Please design the wheel with which a user screws down a steriliser's lid: three turns each way per cycle, up to 20 N·m at the end, at most 120 N from each hand.

Datum is the top face of a round steel hub, 36 mm in diameter and 27 mm long, which the wheel must hold fast for life. A washer 23 mm across and 4 mm thick lies on that face, under an M8 screw with a 14 mm head, tightened from above.

A fixed cover lies below. With the lid tight, its flat top is 17.5 mm under the datum, out to radius 52. Then it slopes away and is 32 mm under at radius 120. Fingers must fit between rim and cover.

Steam-warm parts are near, and the wheel is wiped with detergent. 600 a year.

Hand force sets the size. With a 240 mm wheel the hands pull about 218 mm apart, and 20 N·m takes 92 N from each.

I mould it in bakelite over the hub, since that stays stiff and cool to touch near warm metal. The boss grips the hub's upper 15 mm, which keeps it 2.5 mm above the cover, and a recess above takes the washer. On a plain hub only shrinkage would hold 20 N·m, at 0.66 MPa of shear on its surface. Heat and years ease that grip, and nothing else would keep the wheel from turning or lifting. So I ask the hub's designer for a diamond knurl of 1 mm pitch on the upper 15 mm, 36 mm across its crests; the 12 mm below stay plain and seal the mould. To slip, the wheel must then shear the bakelite round the crests: 20,000 / (2π × 18² × 15) = 0.66 MPa, where bakelite bears over 20. The hold at 20 N·m is still to be tested. The model's bore is a plain 36 mm, since the bakelite takes the knurl's shape from the hub, not from the tool.

Four spokes, 28 mm wide and 11 thick, climb outward. The rim's underside is then 2 mm above the datum, with 34 mm for fingers at its outer edge. Even if one spoke carried a one-handed 20 N·m alone, it would see less than 15 MPa.

The rim is 22 × 18 mm and waisted at two places. The hands belong on the wide ends: at the waists they would be 146 mm apart and need 137 N each, over the limit, with only 20 to 23 mm for fingers. A groove from below leaves walls of about 7 mm, so it cures evenly. Spokes taper 3 degrees to leave the tool.

The model, in FreeCAD:

```python
"""Handwheel. Z = 0 is the underside of its boss, 15 mm below the datum (the hub's top face).

HUB_Z and WHEEL_Z are the heights of the hub's and the boss's undersides on the machine; only their difference counts here.
"""

import FreeCAD as App
import Part
from FreeCAD import Vector
from math import atan2, degrees, radians, sin, tan

HUB_Z = 187
HUB_D = 36  # across the crests of its knurl, which shapes the bore in moulding and isn't drawn
HUB_L = 27
WHEEL_Z = 199
WHEEL_R = 120
WHEEL_RIM = (22, 18)
WHEEL_RISE = 17
WAIST, WAIST_R, SPOKE_W, SPOKE_T, SPOKES = 84, 50, 28, 11, 4
ROUND_R = 55  # between the wheel's outer circle and its waists

ORIGIN, Z = Vector(0, 0, 0), Vector(0, 0, 1)


def shape(points):
    """A face in the XZ plane through (x, z), rounded where a point has a radius as its third number."""
    corners, ends = [], [Vector(p[0], 0, p[1]) for p in points]
    for i, p in enumerate(points):
        if len(p) == 2:
            corners.append([ends[i]])
            continue
        a, b = ((ends[k % len(ends)] - ends[i]).normalize() for k in (i - 1, i + 1))
        half = a.getAngle(b) / 2
        corners.append([ends[i] + a * (p[2] / tan(half)), ends[i] + (a + b).normalize() * (p[2] * (1 / sin(half) - 1)), ends[i] + b * (p[2] / tan(half))])
    edges = []
    for a, b in zip(corners, corners[1:] + corners[:1]):
        if len(a) == 3:
            edges.append(Part.Arc(*a).toShape())
        edges.append(Part.LineSegment(a[-1], b[0]).toShape())
    return Part.Face(Part.Wire(edges))


def turned(profile):
    return shape(profile).revolve(ORIGIN, Z, 360)


def wheel_rim(section):
    """A section (inward from the edge, height) swept round the wheel's outline, which is waisted at two places."""
    waist = Vector(0, WAIST + WAIST_R, 0)
    y = ((WHEEL_R - ROUND_R) ** 2 - (WAIST_R + ROUND_R) ** 2 + waist.y ** 2) / (2 * waist.y)
    centre = Vector(((WHEEL_R - ROUND_R) ** 2 - y ** 2) ** 0.5, y, 0)
    outer = centre * (WHEEL_R / (WHEEL_R - ROUND_R))
    inner = waist + (centre - waist) * (WAIST_R / (WAIST_R + ROUND_R))
    middle = centre + (outer + inner - centre * 2).normalize() * ROUND_R
    start = Vector(outer.x, -outer.y, 0)
    outer_left, middle_left, inner_left = (Vector(-p.x, p.y, 0) for p in (outer, middle, inner))
    arcs = [
        (start, Vector(WHEEL_R, 0, 0), outer),
        (outer, middle, inner),
        (inner, Vector(0, WAIST, 0), inner_left),
        (inner_left, middle_left, outer_left),
    ]
    line = Part.Wire([Part.Arc(*(p * side for p in arc)).toShape() for side in (1, -1) for arc in arcs])
    profile = shape([(WHEEL_R - p[0], *p[1:]) for p in section]).OuterWire
    profile = profile.rotated(ORIGIN, Z, degrees(atan2(start.y, start.x)))
    return line.makePipeShell([profile], True, False)


WHEEL_TOP = WHEEL_RISE + WHEEL_RIM[1]
WHEEL_DISH = [(0, 0), (30, 0), (88, WHEEL_RISE), (WHEEL_R + 60, WHEEL_RISE)]  # the underside of boss, spokes and rim
WHEEL_GROOVE = [(7, WHEEL_RISE), (7.5, WHEEL_TOP - 7, 2), (WHEEL_RIM[0] - 7.5, WHEEL_TOP - 7, 2), (WHEEL_RIM[0] - 7, WHEEL_RISE)]

w = WHEEL_RIM[0]

# spokes, with 3 degrees of draft on their sides
bottom = SPOKE_W / 2
top = bottom - WHEEL_TOP * tan(radians(3))
spoke = Part.Face(Part.makePolygon([
    Vector(0, -bottom, 0),
    Vector(0, bottom, 0),
    Vector(0, top, WHEEL_TOP),
    Vector(0, -top, WHEEL_TOP),
    Vector(0, -bottom, 0),
])).extrude(Vector(WHEEL_R - 11, 0, 0))
spokes = [spoke.rotated(ORIGIN, Z, 45 + i * 360 / SPOKES) for i in range(SPOKES)]
wheel = spokes[0].multiFuse(spokes[1:])
wheel = wheel.common(turned([(20, 0), *WHEEL_DISH[1:], (WHEEL_DISH[3][0], WHEEL_RISE + SPOKE_T), (88, WHEEL_RISE + SPOKE_T), (20, SPOKE_T + 1)])).removeSplitter()

wheel = wheel.fuse(wheel_rim([(0, WHEEL_RISE), (1, WHEEL_TOP, 6), (w - 1, WHEEL_TOP, 6), (w, WHEEL_RISE)])).removeSplitter()
wheel = wheel.fuse(turned([(HUB_D / 2, 0), (29, 0), (28, 22, 4), (HUB_D / 2 + 0.3, 22), (HUB_D / 2, HUB_Z + HUB_L - WHEEL_Z)])).removeSplitter()
wheel = wheel.cut(wheel_rim(WHEEL_GROOVE)).removeSplitter()

result = wheel
Part.show(result)
```
